A toothed belt on a 16-tooth pinion must be kept from wandering off sideways. One of these parts goes at each end of the pinion's teeth.

- Pinion: teeth 24.3 mm over the tips and 21 mm long. Beyond them at each end is a plain seat, 18.47 mm in diameter and 2.5 mm long. After fitting, the seat's outer end is rolled over to hold the part.
- Belt: 20 mm wide; its back runs at 27.7 mm diameter round the pinion.
- The lower one turns in a 33 mm recess of a cast pan. To tension the belt, the pinion slides up to 1.5 mm either way from the middle of the recess.
- During assembly the belt is lifted over this part while its other end is slack.
- Load: light rubbing of the belt's edge, at up to 900 rpm.
- Dry, indoors; 3,000 a year, two to a robot.

This is a flat ring, so it is laser cut from 6061-T6 sheet, and only the bore is reamed to size.

The outside diameter lies between two limits. It must stand above the belt's back at 27.7 mm and clear the 33 mm recess. At 29 mm it overlaps the belt by 0.6 mm and keeps 2 mm of air to the pan when it runs in the middle of the recess. With the pinion slid the full 1.5 mm to tension the belt, 0.5 mm of that air is left. A 30 mm ring would overlap the belt by 1.1 mm, but it would have no air left at the end of the slide, and could rub on the pan. A low rim also makes it easy to lift the belt over during assembly.

The sheet is 1.5 mm thick. On the 2.5 mm seat that leaves 1 mm of pinion to be rolled over as a bead. The bore of 18.5 mm slips on with 0.03 mm of play, and the bead then clamps the ring against the ends of the teeth.

The part in build123d (millimetres):

```python
"""Pinion rim."""

import functools
from build123d import *

RIM_T = 1.5
PINION_SEAT = 18.5
PINION_RIM = 29  # clears the pan's 33 mm recess with the pinion slid 1.5 to tension the belt


def section(*corners):
    """The half section of a round piece, from (diameter, z) corners."""
    with BuildSketch(Plane.XZ) as sketch:
        with BuildLine():
            Polyline([(d / 2, z) for d, z in corners], close=True)
        make_face()
    return sketch.sketch


def tube(bore, d, z0, z1):
    return section((bore, z0), (d, z0), (d, z1), (bore, z1))


@functools.cache
def make_ring(bore, d, height):
    """A washer, spacer, sleeve or rim."""
    with BuildPart() as ring:
        revolve(tube(bore, d, 0, height), Axis.Z)
    return ring.part


result = make_ring(PINION_SEAT, PINION_RIM, RIM_T)
```
